- One leg of a drone, between the body and a ground skid; the aircraft has one each side.
- Datum: the skid's axis, measured up the strut. The strut leans 11.3° from upright, square to the skid.
- Top: a bracket with a 14.15 mm bore from 231 to 263 mm, for bonding, crossed at 243 mm by a 3 mm pin parallel to the skid.
- Bottom: a clamp with a 14 mm bore and a floor at 6.5 mm. Two 2.8 mm pegs enter from opposite sides at 20 mm, at right angles to the pin.
- Worst load: touchdown at 1 m/s on concrete, 1.3 J into each leg.
- Wet ground, -20 to +55 °C.
- 600 a year.

The leg has to spring, not just hold: its own bending takes up the 1.3 J. For a 14 mm tube with a 1 mm wall, free over 231 mm, the upward force rises to about 1,010 N if the skid can slide outward. The part of it across the strut is 198 N, which gives 46 N m at the bracket's mouth. That makes 370 MPa in bending and 24 MPa direct. 7075-T6 bears about 500 MPa; 6061, at about 275 MPa, would stay bent.

Stock tube is sawn to 256.5 mm, so it reaches from the clamp's floor to the end of the bracket's bore. Both cross holes are drilled in one jig, which keeps them at right angles: 3.1 mm for the pin and 3 mm for the pegs. The pin's hole lies 12 mm inside the bracket and on the sides that bending hardly loads. The strut weighs about 29 g.

The part in build123d (millimetres):

```python
"""Strut. z = 0 is its lower end, 6.5 mm up from the skid's axis; y runs along the skid."""

from build123d import *

TUBE_WALL = 1
KEY_HOLE_D = 3.1
STRUT_D = 14
STRUT_START = 6.5
STRUT_END = 263
STRUT_PIN_Z = 243
PEG_HOLE_D = 3
STRUT_PEG_Z = 20


def tube(d, length):
    with BuildPart() as stock:
        with BuildSketch():
            Circle(d / 2)
            Circle(d / 2 - TUBE_WALL, mode=Mode.SUBTRACT)
        extrude(amount=length)
    return stock.part


STRUT_PIN = Pos(0, 0, STRUT_PIN_Z) * Rot(-90, 0, 0)
STRUT_HOLES = [(Pos(0, 0, -STRUT_START) * STRUT_PIN, KEY_HOLE_D), (Pos(0, 0, STRUT_PEG_Z - STRUT_START) * Rot(0, 90, 0), PEG_HOLE_D)]

with BuildPart() as strut:
    add(tube(STRUT_D, STRUT_END - STRUT_START))
    for place, d in STRUT_HOLES:
        with Locations(place):
            Cylinder(d / 2, 2 * STRUT_D, mode=Mode.SUBTRACT)

result = strut.part
```
